- One side plate of a small twin-belt conveyor for 50 kg magazines. It carries one end of both belt shafts and one belt's sliding bed.
- Datum: top of the steel tray it stands on, middle of the conveyor, plate's inner face.
- Tray: 3 mm, with M4 screws from below at ±70 and ±200, 5 mm outward.
- Drive shaft: at −260, 47 up, in a 12 × 28 × 8 bearing flush with the inner face.
- Idler shaft: at +260, 47 up, 12 mm thick and not turning. It must move 3 mm either way to tension the belt, by an M5 screw along the conveyor that threads into the shaft.
- Bed: M6 screws at ±60 and ±180, 60 up.
- Magazines pass 80 up; the tray ends at ±298; 18 mm is free outward.
- Load: 0.4 kN belt pull at each shaft, 245 N on the bed.
- 60 a year.

Thickness comes from what sits in the plate. The bearing needs 8 mm and a lip behind it, and the lower edge has to hold M4 threads. A 10 mm plate gives a 2 mm lip and 3 mm of metal on each side of the threads. Loads are small: 400 N on the 28 × 8 mm seat is 1.8 MPa.

I take 6061 plate, laser cut to 582 × 75 mm. Its top is 5 mm below the passing magazine, and its ends stay inside the tray. Only the bearing seat is bored, 28 mm with a 24 mm hole through the lip.

The idler shaft lies in a slot 12.2 mm high with 3 mm of travel each way. A 5.5 mm hole from the plate's end reaches the slot, so turning the M5 screw draws the shaft outward and tightens the belt. Four 6.6 mm holes hold the bed.

The model, in build123d:

```python
"""Front cheek. x runs along the conveyor from its middle, y up from the tray's underside, 3 mm below the tray's top, and z outward from the plate's inner face."""

from build123d import *

B6001 = (12, 28, 8)
TRAY_T = 3
SHAFT_Y = 260
SHAFT_Z = 50
SIDE_T, SIDE_HALF, SIDE_TOP, SIDE_SCREW_YS = 10, 291, 78, (-200, -70, 70, 200)
BED_SCREW_Z = 63
BED_SCREW_YS = (-180, -60, 60, 180)
IDLER_BORE = 24
TAKE_UP = 3
PITCH = {3: 0.5, 4: 0.7, 5: 0.8, 6: 1, 8: 1.25, 10: 1.5, 12: 1.75}
CLEAR = {3: 3.4, 4: 4.5, 5: 5.5, 6: 6.6, 8: 9, 10: 11, 12: 13.5}
LEAD_IN = 0.5
HIGH = (Align.CENTER, Align.CENTER, Align.MAX)
UP = (0, 0, 1)
FORE = (1, 0, 0)
RIGHT = (0, -1, 0)


def at(origin, way=UP, x=None):
    """A place whose z axis points the given way."""
    return Location(Plane(origin, x_dir=x, z_dir=way))


def tapped(d, depth):
    """A blind thread at each current location, drilled three pitches deeper."""
    Cylinder(d / 2, depth, align=HIGH, mode=Mode.SUBTRACT)
    Cylinder(round(d - PITCH[d], 1) / 2, depth + 3 * PITCH[d], align=HIGH, mode=Mode.SUBTRACT)


def bore(d, depth):
    Cylinder(d / 2, depth, align=HIGH, mode=Mode.SUBTRACT)


def seat(d, depth):
    """A bore with its lead-in."""
    bore(d, depth)
    Cone(d / 2, d / 2 + LEAD_IN, LEAD_IN, align=HIGH, mode=Mode.SUBTRACT)


way = 1

with BuildPart() as side:
    with BuildSketch():
        with Locations((0, TRAY_T)):
            RectangleRounded(2 * SIDE_HALF, SIDE_TOP - TRAY_T, 4, align=(Align.CENTER, Align.MIN))
        with Locations((-SHAFT_Y, SHAFT_Z)):
            Circle(IDLER_BORE / 2, mode=Mode.SUBTRACT)
        with Locations((SHAFT_Y, SHAFT_Z)):
            SlotCenterToCenter(2 * TAKE_UP, B6001[0] + 0.2, mode=Mode.SUBTRACT)
        with Locations(*[(y, BED_SCREW_Z) for y in BED_SCREW_YS]):
            Circle(CLEAR[6] / 2, mode=Mode.SUBTRACT)
    extrude(amount=way * SIDE_T)
    with Locations(at((-SHAFT_Y, SHAFT_Z, 0), (0, 0, -way))):
        seat(B6001[1], B6001[2])
    with Locations(*[at((y, TRAY_T, way * SIDE_T / 2), RIGHT) for y in SIDE_SCREW_YS]):
        tapped(4, 12)
    with Locations(at((SIDE_HALF, SHAFT_Z, way * SIDE_T / 2), FORE)):
        bore(CLEAR[5], SIDE_HALF - SHAFT_Y)

result = side.part
```
